Two pivots in a robot thumb can be reached from one side only, and one part should serve both. In the first, an arm 1.7 mm thick turns 0.2 mm away from a fixed steel wall 3.5 mm thick; in the second, an eye 2 mm thick turns 0.1 mm away from a plate of 3.5 mm. Moving holes are 2.03 mm and fixed holes 1.98 mm, the plate's with a 90° countersink 2.4 mm wide at its mouth, and nothing may stand out behind the fixed wall. The moving piece must not slide off. A rubber sleeve passes close outside the first arm. The eye loads its pivot with up to 273 N across the axis. A year's production takes 4,000.

With access from one side, the pin is pressed into the fixed wall and carries the moving piece overhung; a head keeps that piece on.

The first pivot sets the length: 1.7 + 0.2 + 3.5 = 5.4 mm, with the head just off the arm. In the second the same shank still sits more than 3.2 mm deep in the plate.

The middle of the eye is 1.1 mm from the plate, and the countersink leaves the shank free for another 0.21 mm, so 273 N bend the 2 mm shank with 358 N mm, or about 455 MPa. Hardened 420 steel carries that with margin and gives the turning eye a hard surface.

The head is 3.5 mm across and only 0.7 mm high, to stay clear of the sleeve, and its outer edge is bevelled. A taper 0.2 mm long starts the press fit. The pin is turned in one piece, hardened, then ground.

The model, in CadQuery:

```python
"""Long pivot pin."""

import cadquery as cq

PIN = 2  # shank diameter, ground to m6
PIVOT_HEAD = (3.5, 0.7)
LONG_PIVOT_L = 5.4


def spun(points):
    """A round piece, from the (diameter, z) points of its half section."""
    return (
        cq.Workplane("XZ")
        .polyline([(d / 2, z) for d, z in points])
        .close()
        .revolve(360, (0, 0), (0, 1))
    )


def pivot_profile(length):
    d, high = PIVOT_HEAD
    return [(PIN - 0.2, -length), (PIN, 0.2 - length), (PIN, 0), (d, 0), (d, high - 0.2), (d - 0.4, high)]


length = LONG_PIVOT_L

result = spun([(0, -length), *pivot_profile(length), (0, PIVOT_HEAD[1])])
```
